The stem of a vacuum cup fixes it to a gripper frame and connects the hose. Measure from its lower face, which a jam nut presses on. An M10 x 1 stud with a 3.5 mm air bore enters there, engages 9 mm, and its nose needs a flat sealing floor at 13 mm. The upper end is an M16 x 1.5 thread that passes a 16.5 mm hole in 6 mm plate, with a 6 mm nut on each side and at least 4 mm of height setting. A hose with an R1/8 taper fitting to ISO 7-1 goes either on the end or on the side below the plate, as the frame allows, and a plug 8 mm long closes the other place. The stem has to be held by a spanner while the nuts are tightened. It may be 65 mm long at most. The pull test is 1,000 N. 2,000 are needed each year.

Four threads and a cross hole call for a free-cutting metal, so the stem is C360 brass, turned from hexagon bar and nickel plated.

The side port sets the bar size. Its mouth is 11.4 mm across and must lie on one flat: a 21 mm hexagon has flats of 12.1 mm, a 19 mm one only 11.0 mm. The port's centre is 19 mm up, clear of the stud's socket, and 8 mm of hexagon remains above it for a spanner.

Both ports are tapped 11 mm deep, which leaves the 7.4 mm of full thread that ISO 7-1 asks for. A 3.5 mm bore joins them to the socket. A plug flush in the side port ends 0.75 mm short of that bore, so air still reaches the top.

The M16 thread is 25 mm long: 2.3 mm of run-out, 12 mm of nuts, 6 mm of plate and 4.7 mm of setting. Round the top port its section is still 83 mm², or 12 MPa in the pull test. The total length is 58 mm.

CAD program (FreeCAD, mm):

```python
"""Body. Hexagon stem with one vacuum port in its end and one on +y. Origin: the middle of the face on the jam nut."""

import FreeCAD as App
import Part
from FreeCAD import Vector
from math import cos, radians, sin, tan

EDGE = 0.3  # broken edges and small lead-ins
HEX_CHAMFER = 30  # degrees, on the corners of every hexagon
POINT = 140  # degrees, carbide drills
STUD_D = 10  # M10 x 1
STUD_PITCH = 1
STUD_BORE = 3.5
COLLAR_D = 19
COLLAR_L = 6
BODY_AF = 21
BODY_FACE_D = 20.5
HEX_L = 27
MOUNT_D = 16  # M16 x 1.5, for a bracket with a 16.5 hole
MOUNT_L = 25
MOUNT_CHAMFER = 1
SOCKET_CORE_D = STUD_D - STUD_PITCH
SOCKET_TAP_DEPTH = 11.5
SOCKET_DEPTH = 13
AIR_BORE_D = STUD_BORE  # right through, past the side port to the top port
PIPE_D = 9.728
PIPE_CORE_D = 8.75
PIPE_TAP_DEPTH = 11  # to the tap's tip; behind a lead of three pitches it leaves the 7.4 of full thread that ISO 7-1 asks
PORT_Z = 19
PORT_MOUTH_D = 11.4
PORT_DEPTH = 12.5
TOP_MOUTH_D = 10.4
TOP_DEPTH = 18
SHOULDER = COLLAR_L + HEX_L
BODY_L = SHOULDER + MOUNT_L


def corner_d(af):
    """A hexagon's size over its corners."""
    return af / cos(radians(30))


def corner_drop(af, face_d):
    """How far the chamfer that starts at face_d runs down a hexagon's corners."""
    return (corner_d(af) - face_d) / 2 * tan(radians(HEX_CHAMFER))


def point_h(d):
    """The height of a drill's point."""
    return d / 2 / tan(radians(POINT / 2))


def turned(*points):
    """A profile of (radius, z) points, revolved about the z axis."""
    profile = [Vector(x, 0, z) for x, z in points]
    face = Part.Face(Part.makePolygon(profile + profile[:1]))
    return face.revolve(Vector(0, 0, 0), Vector(0, 0, 1), 360)


def hexagon(af, face_d, length):
    """A length of hexagon bar on z = 0, with its corners chamfered at both ends."""
    r, drop = corner_d(af) / 2, corner_drop(af, face_d)
    corners = [Vector(r * cos(radians(60 * i)), r * sin(radians(60 * i)), 0) for i in range(6)]
    bar = Part.Face(Part.makePolygon(corners + corners[:1])).extrude(Vector(0, 0, length))
    bottom = turned((face_d / 2, 0), (2 * r - face_d / 2, 0), (2 * r - face_d / 2, 2 * drop))
    top = turned((face_d / 2, length), (2 * r - face_d / 2, length - 2 * drop), (2 * r - face_d / 2, length))
    return bar.cut(bottom).cut(top)


def tapped_hole(mouth_d, d, tap_depth, core_d, depth):
    """The room of a countersunk, tapped blind hole, from z = 0 down."""
    return turned((0, 0), (0, -depth - point_h(core_d)), (core_d / 2, -depth), (core_d / 2, -tap_depth), (d / 2, -tap_depth),
                  (d / 2, (d - mouth_d) / 2), (mouth_d / 2, 0))


bar = hexagon(BODY_AF, BODY_FACE_D, HEX_L)
side_port = tapped_hole(PORT_MOUTH_D, PIPE_D, PIPE_TAP_DEPTH, PIPE_CORE_D, PORT_DEPTH)
top_port = tapped_hole(TOP_MOUTH_D, PIPE_D, PIPE_TAP_DEPTH, PIPE_CORE_D, TOP_DEPTH)

body = turned((0, 0), (COLLAR_D / 2 - EDGE, 0), (COLLAR_D / 2, EDGE), (COLLAR_D / 2, SHOULDER), (MOUNT_D / 2, SHOULDER),
              (MOUNT_D / 2, BODY_L - MOUNT_CHAMFER), (MOUNT_D / 2 - MOUNT_CHAMFER, BODY_L), (0, BODY_L))
bar.translate(Vector(0, 0, COLLAR_L))
body = body.fuse(bar).removeSplitter()

# socket for the stud, and the air bore
socket = turned((0, 0), (STUD_D / 2 + EDGE, 0), (STUD_D / 2, EDGE), (STUD_D / 2, SOCKET_TAP_DEPTH), (SOCKET_CORE_D / 2, SOCKET_TAP_DEPTH),
                (SOCKET_CORE_D / 2, SOCKET_DEPTH), (AIR_BORE_D / 2, SOCKET_DEPTH), (AIR_BORE_D / 2, BODY_L), (0, BODY_L))
top_port.translate(Vector(0, 0, BODY_L))
side_port.Placement = App.Placement(Vector(0, BODY_AF / 2, PORT_Z), App.Rotation(Vector(1, 0, 0), -90))
body = body.cut(socket).cut(top_port).cut(side_port)

result = body.removeSplitter()
Part.show(result)
```
